A cable window in the robot's rotating housing is closed by a screwed cap, and the joint has to keep out grinding dust and splashes. Design the seal between them.

From the window's centre: the window is 50 x 112 mm with 10 mm corners. The cap is 64 x 140 mm with 12 mm corners, hollow over the same area as the window. Its four M5 screws stand at (±18, ±62), each in a Ø8 spacer ring 2.6 mm high. The rings set the gap, so the screws can be tightened hard. The rim under the cap is left as cast, so expect it to be uneven.

The cap comes off for service on the cables. Nothing moves and there is no pressure. 300 a year.

An as-cast rim rules out thin solid rubber, which would bridge the low places. Closed-cell sponge follows them. At 4 mm free thickness and a 2.6 mm gap it is squeezed by 35%, so a hollow of several tenths is still filled.

The outline repeats the cap's, 64 x 140 mm, so nothing shows outside. The opening is 46 x 108 mm, 2 mm smaller than the window on every side. The land on the rim therefore keeps its full width even if the cast window or the gasket sits a little off.

Four Ø8 holes fit round the spacer rings and keep these loose rings in place while the cap goes on; the screws then locate rings and gasket. That leaves 4 mm of squeezed sponge at the outer end of each ring, but only 2.3 mm between the ring and the window's corner, as the lip beyond it hangs free. Those 2.3 mm have to stop what creeps in past the screw, without pressure, so the holes must not move nearer to the window. The shape is flat with one thickness, so a simple die cuts it from sheet in one stroke.

CAD program (FreeCAD, mm):

```python
"""Hood cap gasket."""

import FreeCAD as App
import Part
from FreeCAD import Vector


def grid(w, h):
    return [(-w / 2, -h / 2), (w / 2, -h / 2), (w / 2, h / 2), (-w / 2, h / 2)]


def rounded_plate(w, h, radius, thickness):
    plate = Part.makeBox(w, h, thickness, Vector(-w / 2, -h / 2, 0))
    upright = [e for e in plate.Edges if abs(e.CenterOfMass.z - thickness / 2) < 1e-6]
    return plate.makeFillet(radius, upright)


GASKET = 4
SPACER_D = 8
WINDOW_CORNER = 10
HOOD_CAP, HOOD_CAP_WINDOW, HOOD_CAP_AT = (64, 140, 42), (50, 112), grid(36, 124)
LID_CORNER = 12
outside = HOOD_CAP[:2]
corner = LID_CORNER
window = HOOD_CAP_WINDOW
at = HOOD_CAP_AT
hole = SPACER_D
thickness = GASKET
lip = 2

sheet = rounded_plate(*outside, corner, thickness)
opening = rounded_plate(*(size - 2 * lip for size in window), WINDOW_CORNER, thickness)
holes = [Part.makeCylinder(hole / 2, thickness, Vector(x, y, 0)) for x, y in at]

result = sheet.cut([opening] + holes)
Part.show(result)
```
